On each side of a transport robot a 10 mm steel shelf sticks out 88 mm from an upright 4 mm wall, and a wheel spring pushes it upward. Design the brace under it. Measure outward from the wall's face and down from the shelf's underside. The spring's axis is 63 mm out, and its force reaches 3.5 kN at full travel. A 6 mm bulkhead meets the wall from behind, and the brace should stand in line with it.

Along the wall, the 54 mm spring is centred 52 mm to one side of that line, and a 20 mm rubber buffer 20 mm to the other. A moving arm passes 12 to 32 mm out and rises to 38 mm below the shelf. From 36 mm out, a tyre passes 45 mm below it. Yearly need: 200 pieces.

The spring bends the shelf up about the wall, with 3.5 kN x 63 mm = 220 Nm. A flat web under the shelf takes that best, and in line with the bulkhead it passes the pull straight through the thin wall.

I cut it from 6 mm S355 by laser, the same thickness as the bulkhead behind it, and weld it to wall and shelf. At the wall it is 35 mm deep. If it took the whole moment alone, the stress would be 220,000 / (6 x 35² / 6) = 180 MPa, about half the yield. The arm sets the depth: it rises to 38 mm, so 3 mm is left.

The lower edge runs level for 14 mm, then climbs to leave 8 mm at the tip, 84 mm out. The moment falls toward the spring's axis, so the depth can fall with it, and the slope stays well clear of the tyre. At 6 mm thick it also stands free between spring and buffer.

CAD program (CadQuery, mm):

```python
"""Shelf gusset. Stands in line with a bulkhead.

Y runs outward from the robot's middle, with the wall's face at 254. Z runs up from the ground, with the shelf's underside at 136.
"""

import cadquery as cq

PLATE = 4
THICK = 6
BAY_Y = (92, 250)
SHELF_Z = 136

wall = BAY_Y[1] + PLATE
gusset = (
    cq.Workplane("YZ")
    .polyline([(wall, 101), (wall + 14, 101), (338, 128), (338, SHELF_Z), (wall, SHELF_Z)])
    .close()
    .extrude(THICK / 2, both=True)
)

result = gusset
```
